This is the floor of a robot's cabinet. Datum: the robot's centre, the floor's underside; front at -y.

- Stands on four spacers, M6, at (±166, ±110).
- Carries four corner posts, each by two M5 screws from below, at (±164, ±150) and (±150, ±164): up to 330 N a corner.
- Tank runners: 4.2 screws from below at (±88, -51) and (±88, 109); 180 N in all.
- Board box: M4 from above at (±80, -137). Its warm air leaves downward at x = ±(29 to 68), y -174 to -142.
- Cable bushes, 28, at (±110, -126); drain pipe, 16, at (-76, 180).
- Side shells: inner face 215 from the centre on the flats, 242 on the chamfers; front and rear fall back 2 degrees from the middle. M4 screws at x = ±215, z 14; 4 mm dowels at (±121, ±198).
- 200 a year.

Each post stands about 48 mm from the nearest spacer. At 330 N that bends the plate with 16 N m, which a strip 60 mm wide and 4.76 mm thick takes at 70 MPa. S235 of that thickness therefore needs no ribs.

The plate is laser-cut to the shells' inner shape, less 1.5 mm, so that they slide on. At each side a tab 24 mm wide is bent up to 27 mm and tapped M4 behind the shell's screw. Slots beside the tabs keep the bend from tearing the plate.

Two windows of 41 by 34 mm pass the warm air. The box's holes are tapped and the dowels' holes reamed to 3.97 mm for a press fit; both are finished in a jig. The other screws pass through clearance holes. Powder coating protects it under a tank that may drip.

The model, in CadQuery:

```python
"""Floor plate. Two windows lie under the board box's air slots."""

import math
import cadquery as cq


def grid(a, b, x=0, y=0):
    """The four corners at +-a, +-b round x, y."""
    return [(x + i * a, y + j * b) for i in (-1, 1) for j in (-1, 1)]


DECK_T = 4.76
WALL = 3
CLEAR = {3: 3.4, 4: 4.5, 5: 5.5, 6: 6.6}
SIDES, CORNERS, HALVES = (1, -1), (45, 135, 225, 315), (0, 180)
FACE_REACH, FACE_R, CHAMFER_REACH, CHAMFER_R, BLEND_R = 218, 1500, 245, 260, 80
SHELL_DRAFT = 2                                           # front and rear lean away from the seam
FLOOR_Z = 200
SHELL_SCREW_Z = 214
BLOCK_AT = (121, 198)
DOWEL_HOLE = 3.97
SPACERS = grid(166, 110)
TRUNKS, TRUNK_D = [(110, -126), (-110, -126)], 28
TRAY_PIPE_AT = (-76, 180)
TRAY_PIPE_HOLE = 18
POST_REACH = 200
POST_SCREWS = [(-10, 22), (10, 22)]
TAB_W = 24
BOX_Y = -122
BOX_SCREWS = [(-80, 15), (80, 15)]
EXHAUST_X, EXHAUST_OUT, EXHAUST_SLOT = (32, 43, 54, 65), 36, (6, 32)      # the air leaves through the box's foot and the floor plate, into the gap under it
TANK_Y = 29
RUNNER_SCREWS = grid(88, 80, y=TANK_Y)


def plan(grow):
    """The outline that base, cabinet and cap share."""
    outline = cq.Sketch().circle(2 * FACE_REACH)
    for k in (0, 1, 3, 4, 5, 7):
        reach, radius = (CHAMFER_REACH, CHAMFER_R) if k % 2 else (FACE_REACH, FACE_R)
        place = cq.Location((0, 0, 0), (0, 0, 1), 45 * k) * cq.Location((radius - reach, 0, 0))
        outline = outline.push([place]).circle(radius + grow, mode="i").reset()
    ridge = FACE_REACH + grow
    end = ridge - 300 * math.tan(math.radians(SHELL_DRAFT))
    return (
        outline
        .polygon([(0, -ridge), (300, -end), (300, end), (0, ridge), (-300, end), (-300, -end), (0, -ridge)], mode="i")
        .vertices("not (<Y or >Y)")
        .fillet(BLEND_R + grow)
        .reset()
    )


def flange(t, height, width):
    """A flange bent up at a radius of one thickness from a sheet on z = 0; its outer face is the plane x = 0."""
    c = math.sqrt(0.5)
    return (
        cq.Workplane("XZ")
        .moveTo(-2 * t, 0)
        .threePointArc((-2 * t + 2 * t * c, 2 * t - 2 * t * c), (0, 2 * t))
        .lineTo(0, height)
        .lineTo(-t, height)
        .lineTo(-t, 2 * t)
        .threePointArc((-2 * t + t * c, 2 * t - t * c), (-2 * t, t))
        .close()
        .extrude(width / 2, both=True)
    )


def relief(t, width):
    """What a plate gives up for a flange of that width: the bend zone and a round-ended slot at each side."""
    slots = (
        cq.Workplane("XY")
        .pushPoints([(15 - 3.5 * t, s * (width + 1.2 * t) / 2) for s in SIDES])
        .slot2D(30, 1.2 * t)
        .extrude(t)
    )
    return (
        cq.Workplane("XY")
        .box(30, width + 1, t, centered=(False, True, False))
        .translate((-2 * t, 0, 0))
        .union(slots)
    )


POST_FEET = [
    ((POST_REACH + out) * math.cos(a) - x * math.sin(a), (POST_REACH + out) * math.sin(a) + x * math.cos(a))
    for a in map(math.radians, CORNERS) for x, out in POST_SCREWS
]
BLOCKS = grid(*BLOCK_AT)
BOX_FEET = [(x, BOX_Y - out) for x, out in BOX_SCREWS]

plate = cq.Workplane("XY").placeSketch(plan(-WALL - 1.5)).extrude(DECK_T)

windows = (
    cq.Workplane("XY")
    .pushPoints([(s * (EXHAUST_X[0] + EXHAUST_X[-1]) / 2, BOX_Y - EXHAUST_OUT) for s in SIDES])
    .rect(EXHAUST_X[-1] - EXHAUST_X[0] + EXHAUST_SLOT[0] + 2, EXHAUST_SLOT[1] + 2)
    .extrude(DECK_T)
    .edges("|Z")
    .fillet(4)
)
plate = plate.cut(windows)

for diameter, places in (
    (CLEAR[6], SPACERS), (CLEAR[5], POST_FEET), (TRUNK_D, TRUNKS), (TRAY_PIPE_HOLE, [TRAY_PIPE_AT]), (CLEAR[4], RUNNER_SCREWS),
    (4, BOX_FEET), (DOWEL_HOLE, BLOCKS),
):
    plate = plate.cut(cq.Workplane("XY").pushPoints(places).circle(diameter / 2).extrude(DECK_T))

# The tabs that the plate holds behind the covers' screws
tab_x = FACE_REACH - WALL - 0.05
screw_z = SHELL_SCREW_Z - FLOOR_Z
notch = relief(DECK_T, TAB_W).translate((tab_x, 0, 0))
tab = (
    flange(DECK_T, screw_z + 13, TAB_W)
    .faces(">X")
    .workplane(origin=(0, 0, screw_z))
    .hole(4)
    .translate((tab_x, 0, 0))
)
for angle in HALVES:
    plate = plate.cut(notch.rotate((0, 0, 0), (0, 0, 1), angle))
    plate = plate.union(tab.rotate((0, 0, 0), (0, 0, 1), angle))

result = plate
```
